Frame of a pluggable fibre transceiver; 200,000 a year. In mm, x back from nose, y from centre, z up from underside.
- Cage: stops it at x 9, below z 0.
- Sprung sleeve, x 9–56.5: inside 13.2 wide, z 0.15–8.35; side lances enter at x 37–40, z 5.3, top lips at y ±5.
- Label on top.
- LC plugs, IEC 61754-20: axes y ±3.125, z 4.3; catches x 4.4.
- Optics: necks 3.0, x 14.5–17.8; cans 5.6, to x 21.5; 10.8 wide clamp below, M1.6 at x 16.1.
- Board: top z 3.25, 12.6 wide; 1.7 notches at x 40.6, y ±4.85; M1.6 at x 35.5; 18 N forward.
- Host connector: 11.9 wide behind x 46.1.
- Handle: 0.8 wire, pivot x 1.35, z −0.25, arms y ±6.6; opens 100°; 12.5 N pulled or pressed.
- Latch: 1.5 pins, x 6, z −0.6, 10 across; 4.4 wide arm rises to z 2.6; 90 N rearward.

One side action per tool.

So many seats in one small frame, at this volume, call for a die casting. I use zinc, plated with copper and nickel. The single slide forms the LC ports from the front, and everything else inside opens downward.

The roof is 1.05 mm thick, and 0.65 mm under the grooves for the sleeve's lips. The side walls thin with the draft from 0.85 mm at the roof to about 0.7 mm, and are 0.6 mm beside the host connector, where 11.9 mm must stay free.

The necks lie in 3.1 mm seats and bear on the bottom, which sets their axis. Two posts locate the board to 0.05 mm and take the 18 N. Both M1.6 holes are drilled and tapped after plating.

Handle and latch turn in slots cast open below. Once the wire and pins are in, a punch stakes the lips shut, so no side action is needed there. The blocks behind the latch pins run back to x 9 and meet the cage.

Each front lug carries a sloped ledge for the open handle, with a gusset at its root. I estimate 208 MPa there with 12.5 N pressed down, near zinc's yield, so it needs a test.

The part in FreeCAD (millimetres):

```python
"""Body."""

import FreeCAD as App
import Part
from FreeCAD import Vector
from math import cos, radians, tan

WIDTH, HEIGHT, STOP, REAR = 13.5, 8.5, 9, 56.5
FLOOR_END, OPEN_W = REAR - 10.4, 11.9  # open underneath for the host's connector
CARD_Z = 2.25
CARD_T = 1
PITCH, CATCH_X, EAR_SLOT, LEVER_SLOT, WINDOW_L, WINDOW_W = 6.25, 4.4, 4.5, 2.9, 3.2, 4.85
PORT, PORT_END, PORT_DRAFT, AXIS_Z, CATCH_Z, LEVER_ROOT_Z = 4.65, 14.5, 0.25, 4.3, 7.65, 7.1  # square at the port's inner end
PORT_YS = (PITCH / 2, -PITCH / 2)
SHEET = 0.15
BEND_R = 0.9
FIT = 0.05
PLAY = 0.1
FLANGE_X = 21
NOTCH_Y = 5.65
LANCE_X, LANCE_L, LANCE_Z, LANCE_W, RELIEF = 37.3, 2.6, 5.3, 1.8, 0.3
SKIRT_Z = 1.15
LANCE = [(LANCE_X, 0), (LANCE_X + 0.4, 0), (LANCE_X + LANCE_L - 0.3, -0.55)]  # driven down a ramp of the body after fitting, which draws the cover against the nose
LIP_SLOPE = tan(radians(40))
LIP = [(NOTCH_Y, 0), (5.2, 0), (4.8, -0.4 * LIP_SLOPE)]  # hooks over the flank of the body's groove, no steeper than the strip bends
DRAFT, PARTING, BODY_END = 1, 7.4, 56.25
UNDER, TOP, HALF = SHEET + FIT, HEIGHT - SHEET, WIDTH / 2 - SHEET  # the cover is sprung on to the top and the sides
NOSE_W, NOSE_TOP, CHEEK_X, CHEEK_Z, KNEE_Z = 13.7, 8.7, 3.2, -1.8, 3.7
FRONT_L, FRONT_W, FRONT_TOP, STEP_Y, STEP_H = 2.1, 12.3, 7.1, 5.6, 1
PIP_X, PIP_END, PIP_W, PIP_H = 0.3, 1.65, 1.1, 0.3  # on the middle post
GROOVE_Y, GROOVE_D = 4.7, 0.4
ARROW_X, ARROW_L, ARROW_W, ARROW_H = 8.25, 0.8, 1, 0.1
ROOF_Z, WALL, RIM_Z, RIM_X, SADDLE_END = 7.3, 0.85, 6.2, 24, 17.7
VAULT_D, VAULT_Z, VAULT_END, POCKET_Y, WEB_Z = 6.1, 5.5, 22, 5.95, 3.9  # vaults over the cans, pockets for the lances
WELL_X, WELL_W, WELL_Z, CHEEK_Y = 10.1, 11, 3, 5.7
POST_X, POST_Y, POST_L, POST_W, POST_R = 40.6, 4.9, 1.6, 1, 0.45  # inner face and sizes at the board
SCREW_X, BOSS_D, THREAD_D, THREAD_L, TAP_DRILL, DRILL_L = 35.5, 3.4, 1.6, 3.55, 1.25, 4.1
WIRE = 0.8
BAIL_X = 1.35
BAIL_Z = UNDER - FIT - WIRE / 2
CRANK_ANGLE = 18
SWING = 100
RUN = 0.15
NUB_Z, NUB_L, NUB = 5, 1, [(0, 0), (0.7, 0.25), (0.9, 0.25), (1.3, 0)]  # detent: each arm springs 0.2 to pass it, about 3 N at the grip
LUG_YS, LEDGE_Y, SAG = (3.9, 5.2), 6.75, radians(SWING - 90)
FRONT_LUG, LEDGE_Z = BAIL_X - (WIRE + RUN) / 2, BAIL_Z - BAIL_X * tan(SAG) - WIRE / 2 / cos(SAG)
PIVOT_X = 6
PIN_D = 1.5
LUG = 1
ARM_W = 4.4
PAD_W = 6.4
HEEL_Y, WAIST_Y, GUSSET = PAD_W / 2 + 2 * PLAY, 5.8, 0.5  # the front lug is a buttress for its ledge, from the rocker's pad to the bend of the wire
PIVOT_Z = UNDER - FIT - PIN_D / 2
BAIL_STAKE, PIN_STAKE = (0.4, 1.45, 0.65), (0.8, 3.8, 0.2)  # gap left between the lips, the punch's width and its depth
COLLAR_X = 13.2
NECK_D = 3
CAN_X = 18.3
NECK_X = 44.6
BOARD_TOP = CARD_Z + CARD_T
CLAMP_X = (PORT_END + SADDLE_END) / 2
SEAT_D = NECK_D + 2 * FIT  # in saddle and retainer: each neck bears on the bottom of its seat and clears the plated flanks


def span(x0, x1, width, z0, z1, y=0):
    """A block from x0 to x1, about y, from height z0 up to z1."""
    return Part.makeBox(x1 - x0, width, z1 - z0, Vector(x0, y - width / 2, z0))


def prism(points, direction):
    """The polygon through the points, extruded."""
    return Part.Face(Part.makePolygon(points + points[:1])).extrude(direction)


def drafted(x0, x1, width, z0, z1, draft, y=0, radius=0, corners=()):
    """A block with its nominal size at z0, narrowing towards z1. Corners to round are given by their angle: 0 is +x +y, 90 is -x +y."""
    inset = abs(z1 - z0) * tan(radians(draft))
    (low, a), (high, b) = sorted([(z0, 0), (z1, inset)])
    half = width / 2
    block = Part.makeWedge(x0 + a, low, a - half, b - half, x0 + b, x1 - a, high, half - a, half - b, x1 - b)
    block = block.rotated(Vector(0, 0, 0), Vector(1, 0, 0), 90).translated(Vector(0, y, 0))
    for angle in corners:
        centre = Vector(
            x1 - radius if angle in (0, 270) else x0 + radius,
            y + half - radius if angle in (0, 90) else y - half + radius,
            low,
        )
        corner = Part.makeBox(2 * radius, 2 * radius, high - low, centre)
        cone = Part.makeCone(radius - a, radius - b, high - low, centre, Vector(0, 0, 1), 90)
        block = block.cut(corner.rotated(centre, Vector(0, 0, 1), angle))
        block = block.fuse(cone.rotated(centre, Vector(0, 0, 1), angle))
    return block.removeSplitter()


def both_sides(shape):
    """The shape and its mirror image across the XZ plane."""
    return shape.fuse(shape.mirror(Vector(0, 0, 0), Vector(0, 1, 0)))


def top_edges(shape):
    """The edges of the highest face."""
    return max(shape.Faces, key=lambda face: face.CenterOfMass.z).Edges


def nearest_edge(shape, point):
    """The edge whose centre is nearest to the point."""
    return min(shape.Edges, key=lambda edge: edge.CenterOfMass.distanceToPoint(point))


def make_ports():
    """The room of both LC plugs: frame, latch ears and latch lever."""
    y = PORT_YS[0]
    mouth = PORT + 2 * PORT_END * tan(radians(PORT_DRAFT))
    frame = Part.makeWedge(
        -mouth / 2, 0, -mouth / 2, -PORT / 2, -PORT / 2,
        mouth / 2, PORT_END, mouth / 2, PORT / 2, PORT / 2,
    )
    frame = frame.rotated(Vector(0, 0, 0), Vector(0, 0, 1), -90).translated(Vector(0, y, AXIS_Z))
    ears = span(0, CATCH_X, EAR_SLOT, AXIS_Z, CATCH_Z, y)
    profile = [(0, AXIS_Z), (COLLAR_X, AXIS_Z), (COLLAR_X, LEVER_ROOT_Z), (CATCH_X + WINDOW_L, CATCH_Z), (0, CATCH_Z)]
    lever = prism([Vector(x, y - LEVER_SLOT / 2, z) for x, z in profile], Vector(0, LEVER_SLOT, 0))
    return both_sides(frame.fuse(ears).fuse(lever))


def make_windows():
    """The openings in the nose's top, behind and between the LC catches."""
    y = PORT_YS[0]
    end = CATCH_X + WINDOW_L
    window = span(CATCH_X, end, WINDOW_W, AXIS_Z + PORT / 2, NOSE_TOP, y)
    uprights = [e for e in window.Edges if e.CenterOfMass.x > end - 0.01 and e.Length < WINDOW_L]
    window = window.makeFillet(0.3, uprights)
    return both_sides(window.fuse(span(FRONT_L, CATCH_X, LEVER_SLOT, CATCH_Z, NOSE_TOP, y)))


def make_bearings(xs, ys, pivot, diameter, stake):
    """A block on each side under the nose, cast with a slot. With the pivot in it, a punch stakes a lip from each wall and shuts it."""
    depth, middle = ys[1] - ys[0], (ys[0] + ys[1]) / 2
    gap, punch_w, punch_d = stake
    x, z = pivot
    r = (diameter + RUN) / 2
    block = span(xs[0], xs[1], depth, CHEEK_Z, UNDER, middle)
    arc = Part.Arc(Vector(x - r, ys[0], z), Vector(x, ys[0], z - r), Vector(x + r, ys[0], z)).toShape()
    walls = Part.makePolygon([
        Vector(x + r, ys[0], z), Vector(x + r, ys[0], HEIGHT), Vector(x - r, ys[0], HEIGHT), Vector(x - r, ys[0], z),
    ])
    slot = Part.Face(Part.Wire([arc] + walls.Edges)).extrude(Vector(0, depth, 0))
    mouth = span(x - gap / 2, x + gap / 2, depth, CHEEK_Z, UNDER, middle)
    punch = span(x - punch_w / 2, x + punch_w / 2, depth, CHEEK_Z, CHEEK_Z + punch_d, middle)
    return both_sides(block.cut(slot).cut(mouth).cut(punch))


low, catch = HALF - (PARTING - UNDER) * tan(radians(DRAFT / 2)), LANCE[-1][0]

# Trunk inside the cover, hollow from below
profile = [(-low, UNDER), (low, UNDER), (HALF, PARTING), (HALF, TOP), (-HALF, TOP), (-HALF, PARTING)]
body = prism([Vector(STOP - 1, y, z) for y, z in profile], Vector(BODY_END - STOP + 1, 0, 0))
bends = [e for e in body.Edges if e.Length > WIDTH and abs(e.CenterOfMass.z - PARTING) > 0.01]
body = body.makeFillet(BEND_R, bends)
hollow = drafted(
    VAULT_END, BODY_END - WALL, 2 * (HALF - WALL), ROOF_Z, 0, -DRAFT,
    radius=0.5, corners=(0, 90, 180, 270),
)
body = body.cut(hollow.makeFillet(0.3, top_edges(hollow)))
# webs behind the lances' pockets
body = body.fuse(both_sides(drafted(LANCE_X - 1, POST_X, WALL, ROOF_Z, WEB_Z, DRAFT, y=POCKET_Y - 0.25)))
# rims: short beside the cans, then down to the board, and behind it down to the edge of the cover's skirts
profile = [
    (SADDLE_END - 0.1, 0), (SADDLE_END, VAULT_Z), (RIM_X - 1, VAULT_Z), (RIM_X, BOARD_TOP),
    (LANCE_X - 0.5, BOARD_TOP), (LANCE_X - 0.4, WEB_Z), (catch + 0.3, WEB_Z), (catch + 0.4, BOARD_TOP),
    (NECK_X + 0.3, BOARD_TOP), (NECK_X + 0.5, SKIRT_Z), (REAR, SKIRT_Z), (REAR, 0),
]
body = body.cut(prism([Vector(x, -WIDTH, z) for x, z in profile], Vector(0, 2 * WIDTH, 0)))
body = body.cut(drafted(FLOOR_END, REAR, OPEN_W, 0, RIM_Z, DRAFT / 2))  # room for the host's connector
# pockets, each with a ramp for its lance's tip
profile = [(LANCE_X - 0.2, POCKET_Y), (catch - 0.06, POCKET_Y), (catch + 0.26, WIDTH / 2), (LANCE_X - 0.2, WIDTH / 2)]
pocket = prism([Vector(x, y, LANCE_Z + LANCE_W / 2 + RELIEF) for x, y in profile], Vector(0, 0, -LANCE_Z))
body = body.cut(both_sides(pocket))
flank = LIP[1][0] + 0.03
# groove: its outer flank fits the cover's lip
profile = [
    (GROOVE_Y, TOP - GROOVE_D), (flank - GROOVE_D / LIP_SLOPE, TOP - GROOVE_D), (flank, TOP),
    (HALF, TOP), (HALF, HEIGHT), (GROOVE_Y, HEIGHT),
]
groove = prism([Vector(FLANGE_X, y, z) for y, z in profile], Vector(REAR - FLANGE_X, 0, 0))
groove = groove.makeFillet(BEND_R, [nearest_edge(groove, Vector((FLANGE_X + REAR) / 2, flank, TOP))])
body = body.cut(both_sides(groove))

# Screw boss, and two posts that set the board both ways and carry the cover's floor
screw = Vector(SCREW_X, 0, BOARD_TOP)
boss_h = ROOF_Z - BOARD_TOP
boss = Part.makeCone(BOSS_D / 2, BOSS_D / 2 + boss_h * tan(radians(2 * DRAFT)), boss_h, screw)
body = body.fuse(boss).removeSplitter()
body = body.makeFillet(0.5, [nearest_edge(body, Vector(SCREW_X, 0, ROOF_Z))])
body = body.cut(Part.makeCylinder(THREAD_D / 2, THREAD_L, screw)).cut(Part.makeCylinder(TAP_DRILL / 2, DRILL_L, screw))
flare = (ROOF_Z - BOARD_TOP) * tan(radians(DRAFT))  # from the board up to the roof
post = drafted(
    POST_X - POST_L / 2 - flare, POST_X + POST_L / 2 + flare, POST_W + 2 * flare, ROOF_Z, UNDER, DRAFT,
    y=POST_Y + POST_W / 2, radius=POST_R + flare, corners=(180, 270),
)
body = body.fuse(both_sides(post))

# Nose with its cheeks, and its narrower front for the bail's arms
nose = drafted(FRONT_L, STOP, NOSE_W, PARTING, NOSE_TOP, DRAFT, radius=0.3, corners=(0, 270))
body = body.fuse(nose.makeFillet(0.15, top_edges(nose)))
body = body.fuse(drafted(FRONT_L, STOP, NOSE_W, PARTING, CHEEK_Z, DRAFT / 2, radius=0.3, corners=(0, 270)))
body = body.cut(span(0, STOP, 2 * CHEEK_Y, CHEEK_Z, UNDER))
profile = [(0, CHEEK_Z), (CHEEK_X, CHEEK_Z), (CHEEK_X, UNDER), (FRONT_L, KNEE_Z), (0, KNEE_Z)]
body = body.cut(prism([Vector(x, -NOSE_W, z) for x, z in profile], Vector(0, 2 * NOSE_W, 0)))
for width, z in ((2 * STEP_Y, UNDER), (FRONT_W, UNDER + STEP_H)):
    body = body.fuse(span(0, CHEEK_X, width, z, FRONT_TOP))
body = body.fuse(span(PIP_X, PIP_END, PIP_W, FRONT_TOP, FRONT_TOP + PIP_H))
nub = prism([Vector(x, FRONT_W / 2 + rise, NUB_Z) for x, rise in NUB], Vector(0, 0, NUB_L))
body = body.fuse(both_sides(nub))
for y, way in zip(PORT_YS, (-1, 1)):  # arrows: light out, light in
    tip, tail = ARROW_X + way * ARROW_L / 2, ARROW_X - way * ARROW_L / 2
    profile = [(tip, y), (tail, y + ARROW_W / 2), (tail, y - ARROW_W / 2)]
    body = body.fuse(prism([Vector(px, py, NOSE_TOP) for px, py in profile], Vector(0, 0, ARROW_H)))
body = body.removeSplitter()

# Bearings of bail and rocker; the rocker's reach back to meet the cage
body = body.fuse(make_bearings((0, 2 * BAIL_X - FRONT_LUG + LUG), LUG_YS, (BAIL_X, BAIL_Z), WIRE, BAIL_STAKE))
body = body.fuse(make_bearings((PIVOT_X - PIN_D / 2 - LUG, STOP), (PAD_W / 2 + PLAY, CHEEK_Y), (PIVOT_X, PIVOT_Z), PIN_D, PIN_STAKE))
# in front of the bail: takes its pull and stops its swing
profile = [
    (LUG_YS[1], CHEEK_Z), (LEDGE_Y, CHEEK_Z), (LEDGE_Y, LEDGE_Z), (WAIST_Y + GUSSET, LEDGE_Z), (WAIST_Y, LEDGE_Z + GUSSET),
    (WAIST_Y, UNDER + STEP_H), (LUG_YS[1], UNDER + STEP_H),
]
body = body.fuse(both_sides(prism([Vector(0, y, z) for y, z in profile], Vector(FRONT_LUG, 0, 0))))
# each ledge slopes with the open arm, which bears along it
profile = [(0, LEDGE_Z), (FRONT_LUG, LEDGE_Z), (FRONT_LUG, LEDGE_Z + FRONT_LUG * tan(SAG))]
body = body.fuse(both_sides(prism([Vector(x, WAIST_Y, z) for x, z in profile], Vector(0, LEDGE_Y - WAIST_Y, 0))))
# heels, cut back for the cranks
profile = [
    (0, HEEL_Y), (FRONT_LUG - (LUG_YS[0] - HEEL_Y) * tan(radians(CRANK_ANGLE)), HEEL_Y),
    (FRONT_LUG, LUG_YS[0]), (0, LUG_YS[0]),
]
body = body.fuse(both_sides(prism([Vector(x, y, CHEEK_Z) for x, y in profile], Vector(0, 0, UNDER - CHEEK_Z))))
body = body.removeSplitter()

# Ports, the wells that take the rocker, the barrels and the retainer from below, and the seats of the optics
body = body.cut(make_ports()).cut(make_windows())
for x0, x1, width, z in ((PIVOT_X, PORT_END, ARM_W + 2 * PLAY, WELL_Z), (WELL_X, PORT_END, WELL_W, WELL_Z), (PORT_END, CAN_X, WELL_W, AXIS_Z)):
    body = body.cut(span(x0, x1, width, 0, z))
for x0, x1, diameter, z in ((PORT_END, SADDLE_END, SEAT_D, AXIS_Z - FIT), (SADDLE_END, VAULT_END + 1, VAULT_D, AXIS_Z)):
    for y in PORT_YS:
        body = body.cut(Part.makeCylinder(diameter / 2, x1 - x0, Vector(x0, y, z), Vector(1, 0, 0)))
body = body.cut(Part.makeCylinder(THREAD_D / 2, HEIGHT, Vector(CLAMP_X, 0, 0)))

result = body.removeSplitter()
Part.show(result)
```
